The first and last slats of an upper bunk base sit between the corner posts, where a plain strip doesn't fit well. Please design that slat; two per bed, 4,000 a year.

Datum: the middle of the slat's length, on the line of its screws; y points to the end of the bed.
- Side rails: inner faces at x = ±461. Ledges reach in to ±431.
- Screws: 4 x 40 mm, 8 mm countersunk heads, at x = ±443, y = 0, entering the ledges by up to 21 mm.
- Posts: 82 mm square with 4 mm rounded corners. Their near faces are at y = 26.5 and x = ±429.
- End rail: inner face at y = 56.5.
- Next slat: its near edge is at y = −97.5.

Openings may be up to 25 mm, or 60 to 75 mm. Two neighbouring slats share 1,000 N.

Both gaps have to fall in a permitted band. A 70 mm strip centred on the screws leaves 62.5 mm to the next slat and 21.5 mm to the end rail. Stopped in front of the posts instead, a plain strip would leave over 30 mm at the rail, in the band that can trap a limb.

So the slat reaches in between the posts and has a notch at each outer corner, 29 mm long and 10.5 deep. The notch clears the post by 2 mm, and its 6 mm inner radius follows the post's rounded corner at the same distance. A router cuts it cleanly. There is still 59.5 mm of width over the ledge.

The rest is a pine strip, 912 x 20 mm, with 3 mm eased edges and a countersunk hole at each end. Its share, 500 N at the middle, gives 24 MPa at full width, so it needs stock without large knots.

The model, in FreeCAD:

```python
"""End slat. The first and last slat of the upper base; the notched edge, at +y, reaches in between the posts."""

import FreeCAD as App
import Part
from FreeCAD import Vector

POST = 82
POST_X, POST_Y = 995, 470
THICK, EDGE = 22, 3
SIDE_OUT = 2
SIDE_L, SIDE_Y = 2 * POST_X - POST, POST_Y + SIDE_OUT
END_L = 2 * POST_Y - POST
SLAT_W, SLAT_T, SLAT_PLAY = 70, 20, 5
UPPER_SLATS, UPPER_PITCH = 15, 132.5  # the upper base comes within 25 of its end rails
SLAT_L = 2 * (SIDE_Y - SLAT_PLAY) - THICK
UPPER_SLAT_X = [(n - (UPPER_SLATS - 1) / 2) * UPPER_PITCH for n in range(UPPER_SLATS)]
NOTCH_R, NOTCH_PLAY = 6, 2  # the end slats fit round the posts
NOTCH_X, NOTCH_Y = END_L / 2 - NOTCH_PLAY, SIDE_L / 2 - NOTCH_PLAY - UPPER_SLAT_X[-1]
LEDGE_W = 30
SLAT_SCREW_OFF = 3
SLAT_SCREW_Y = SIDE_Y - (THICK + LEDGE_W) / 2 - SLAT_SCREW_OFF
WOOD_HEAD = 8
WOOD_CLEAR = 4.5
SIDES = (-1, 1)


def edges_along(shape, axis):
    return [e for e in shape.Edges if abs(e.tangentAt(e.FirstParameter).dot(axis)) > 0.999]


def board(length, width, height, edge=EDGE):
    """Planed stock with eased edges, along x."""
    box = Part.makeBox(length, width, height, Vector(-length / 2, -width / 2, -height / 2))
    return box.makeFillet(edge, edges_along(box, Vector(1, 0, 0)))


def make_slat():
    slat = board(SLAT_L, SLAT_W, SLAT_T)
    head_r = WOOD_HEAD / 2  # also the depth of the 90 degree countersink
    for s in SIDES:
        x = s * SLAT_SCREW_Y
        slat = slat.cut(Part.makeCylinder(WOOD_CLEAR / 2, SLAT_T + 2, Vector(x, 0, -SLAT_T / 2 - 1)))
        slat = slat.cut(Part.makeCone(0, head_r, head_r, Vector(x, 0, SLAT_T / 2 - head_r)))
    return slat


notches = []
for s in SIDES:
    corner = Vector(s * (NOTCH_X + POST / 2) - POST / 2, NOTCH_Y, -SLAT_T / 2)
    notch = Part.makeBox(POST, POST, SLAT_T, corner)
    notches.append(notch.makeFillet(NOTCH_R, edges_along(notch, Vector(0, 0, 1))))

result = make_slat().cut(notches)
Part.show(result)
```
